A switch, a charging socket and contact strips sit in the plastic tail panel of an outdoor robot. Their backs open into the sealed tub through a window in its rear wall. This part keeps spray out of the joint between panel and wall. Datum: the centre of the panel's collar.

- The collar is a rib about 1.7 mm thick that runs round the fittings. Its centre line is a rectangle 110 wide and 107 high, with 8 mm corners.
- Four bosses, 10 mm across, at ±46 sideways and ±43.5 up and down, bear on the wall. With them tight, the collar's edge stops 2 mm short of it.
- The window is 78 wide and runs from 49.5 below the datum to 47.5 above.
- The wall is flat and powder coated, and the part must stay on it when the panel comes off.
- −5 to 60 °C, IP54; 150 a year.

The bosses fix the gap at 2 mm, so the seal only has to be soft and a little thicker. It is 3 mm closed-cell foam, squeezed by a third. An adhesive back holds it to the wall when the panel is taken off.

The ring is 8 mm wide, 120 × 117 outside and 104 × 101 inside. The collar's edge then presses well within the foam, with about 2 mm to spare inside and 4 outside, so a slightly crooked fit still seals.

The inner edge is set by what it must miss. It clears the bosses by 1 mm, because foam under a boss would spoil the 2 mm stop. It also clears the window's lower edge by 1 mm.

Laser cutting gives the closed ring in one piece, with no butt joint to leak.

CAD program (build123d, mm):

```python
"""Tail gasket. Drawn flat: y points up the wall, and the datum, the collar's centre, lies at x = 0, y = 240.5."""

from build123d import *

TAIL_RECESS = (53, 189, 292)
FOAM_T = 3
CUT = Mode.SUBTRACT


def outline(points, plane=Plane.XY):
    """A sketch through (x, y) points. A third number rounds that corner; a negative one chamfers it."""
    area = sum(a[0] * b[1] - a[1] * b[0] for a, b in zip(points, [*points[1:], points[0]]))
    with BuildSketch(plane) as drawn:
        Polygon(*[p[:2] for p in (points if area > 0 else points[::-1])], align=None)
        for x, y, size in (p for p in points if len(p) > 2 and p[2]):
            corner = drawn.vertices().sort_by_distance((x, y, 0))[0]
            fillet(corner, size) if size > 0 else chamfer(corner, -size)
    return drawn.sketch


def oblong(x0, x1, y0, y1, radius=0, plane=Plane.XY):
    return outline([(x0, y0, radius), (x1, y0, radius), (x1, y1, radius), (x0, y1, radius)], plane)


def tail_outline(grow, plane=Plane.XZ):
    half, low, high = TAIL_RECESS
    return oblong(-half - grow, half + grow, low - grow, high + grow, 6 + grow, plane)


with BuildPart() as gasket:
    with BuildSketch():
        add(tail_outline(7, Plane.XY))
        add(tail_outline(-1, Plane.XY), mode=CUT)
    extrude(amount=FOAM_T)

result = gasket.part
```
